Two hollow posts carry the bridge of a filling machine, and a pump rack stands on top of them. Please design the piece that closes a post and gives the rack its footing. Quantity: 400 a year.

The post is steel tube, 100 mm deep, 40 mm wide, 3 mm wall, with 5 mm outside corners. From its axis, rearward positive, the rack's foot has 5.5 mm holes at −8 and 44 mm, each 11 mm either side of the middle. That foot is 8 mm thick, and its screws are put in from above.

The post's front wall holds a rivet nut with its centre 15 mm below the finished top. The side wall toward the bridge holds two more, in 7.1 mm holes with 8.1 mm countersinks, 14 mm below the top. The wall round all three must stay free. A fascia lies flat on the front wall and the bridge's end plate on that side wall, and both reach up past the underside of this piece.

The rack puts up to about 105 N on a post. A person leaning on the pumps adds 21 N m fore and aft. Oil may drip from the pumps, and cables run inside the post. Those of the pumps leave it by a 20 mm hole in the rear wall, 61 mm below the top.

The rack must be screwed down from above on to a hollow tube, so the threads have to be in the cap. I use an 8 mm S235 plate, laser-cut to the tube's own outline of 100 × 40 mm with 5 mm corners, and weld it on the end, all round. The weld is ground flush, since the fascia and the bridge's end plate lie over it. So that enough of it is left, the plate's lower edge first gets a 2 mm bevel, which the program leaves out.

Eight millimetres gives an M5 thread ten turns. It also leaves 7 mm of tube wall above the front rivet nut's centre and 6 mm above the two at the side, whose countersinks end about 2 mm below the joint.

The lean of 21 N m acts on screw pairs 52 mm apart, which makes 400 N a pair or about 200 N a screw. That is small for M5 in steel.

The rear threads, at 44 mm, come within 0.5 mm of the tube's inner wall but do not cut it. The plate has no other openings, so with the screws in place oil has no open way through the cap. It can still run in along the cables at the hole in the rear wall, which the cap does not guard. Outside the post, those cables must therefore hang in a loop below the hole, where the oil drips off.

The holes are drilled and tapped in a jig after welding, because the weld would pull finished threads out of place. The three rivet nut holes near the joint are drilled then too, since the weld could run into them. Powder coating follows, with the threads plugged.

CAD program (build123d, mm):

```python
"""Post cap."""

from build123d import *

UP = (0, 0, 1)
TUBE = 40
POST_D = 100
POST_R = 5
POST_Y = 390
POST_END = 8
RACK_Y = 408
RACK_FOOT_SCREWS = [(x, y) for x in (-11, 11) for y in (-26, 26)]


def seats(points, way):
    """Places on a face; each has its z along the way out of the face."""
    return [Plane(point, z_dir=way).location for point in points]


def drill(points, way, d, depth):
    with Locations(*seats(points, way)):
        Hole(d / 2, depth)


def tap_through(points, way, m, depth):
    drill(points, way, m, depth)


def post_end():
    with BuildPart() as end:
        with BuildSketch():
            RectangleRounded(TUBE, POST_D, POST_R)
        extrude(amount=POST_END)
    return end.part


with BuildPart() as cap:
    add(post_end())
    tap_through([(x, RACK_Y - POST_Y + y, POST_END) for x, y in RACK_FOOT_SCREWS], UP, 5, POST_END)

result = cap.part
```
